Small pivots are needed for a robot's wrist linkage, 160 a year. Each runs in a bush of 6 mm bore that fills an eye 4 mm thick, and is fixed from outside into an M4 thread in an aluminium arm at least 5.5 mm thick, 0.2 mm behind the eye. The eye must turn freely through 45° either way and can't come off; it pulls sideways with up to 1.4 kN. A cover leaves 7 mm of room above the arm's face.

The pivot is held at one end only, so it must be clamped hard against the arm. I make it a shoulder screw: a 6 mm shoulder, 4.3 mm long, seats on the arm and leaves the 4 mm eye 0.3 mm of end play however tight the screw is.

The side pull acts up to 2.3 mm from the seat: 1,400 × 2.3 = 3.2 N m. About 3 kN of preload keeps the seat closed, but its friction holds only 0.15 × 3 = 0.45 kN of the pull; the other 0.95 kN shears the 3.1 mm groove behind the thread. There the preload makes 400 MPa of tension, the pull 130 MPa of shear and the twist of tightening up to 200 more: about 700 MPa together. That is far more than mild steel bears, so I turn it from 42CrMo4, quenched and tempered to a yield point of 900 MPa. Thread locker keeps the pin from working loose.

The head is 8.5 mm across, to retain the eye, and only 1.2 mm high; the pin stands 5.5 mm above the arm. A head that low can't hold a key, so the 3 mm hexagon goes 2.5 mm deep, into the shoulder. The threaded end is 5.3 mm long and stays inside the arm.

The part in FreeCAD (millimetres):

```python
"""Wrist pin. A low-headed shoulder screw: its shoulder seats on the arm, and leaves the bush 0.3 of end play. z = 0 is the head's underside; the arm's face lies at z = -4.3."""

import math

import FreeCAD as App
import Part
from FreeCAD import Vector


def turned(*corners):
    """A profile of (diameter, z) or (diameter, z, chamfer), revolved about the z axis."""
    spots, points = [Vector(c[0] / 2, 0, c[1]) for c in corners], []
    for k, (spot, corner) in enumerate(zip(spots, corners)):
        ends = (spots[k - 1], spots[(k + 1) % len(spots)])
        points += [spot + (end - spot).normalize() * corner[2] for end in ends] if len(corner) == 3 else [spot]
    section = Part.Face(Part.makePolygon(points + points[:1]))
    return section.revolve(Vector(0, 0, 0), Vector(0, 0, 1), 360)


WRIST_PIN = 6
PIN_HEAD, PIN_THREAD, PIN_KEY = 1.2, (4, 5.3), (3, 2.5)  # a wrist pin's head; size and length of its thread, and of its hexagon socket
TINE = 4

(size, length), shoulder, floor = PIN_THREAD, -TINE - 0.3, PIN_HEAD - PIN_KEY[1]
pin = turned((0, PIN_HEAD), (8.5, PIN_HEAD, 0.6), (8.5, 0), (WRIST_PIN, 0), (WRIST_PIN, shoulder, 0.1), (3.1, shoulder), (3.1, shoulder - 1.1), (size, shoulder - 1.1), (size, shoulder - length, 0.45), (0, shoulder - length))

radius = PIN_KEY[0] / 2 / math.cos(math.radians(30))
hexagon = [Vector(radius * math.cos(math.radians(60 * k)), radius * math.sin(math.radians(60 * k)), PIN_HEAD) for k in range(6)]
socket = Part.Face(Part.makePolygon(hexagon + hexagon[:1])).extrude(Vector(0, 0, -PIN_KEY[1]))
pin = pin.cut(socket)
pin = pin.cut(Part.makeCone((PIN_KEY[0] - 0.1) / 2, 0, 0.3 * PIN_KEY[0], Vector(0, 0, floor), Vector(0, 0, -1)))

result = pin
Part.show(result)
```
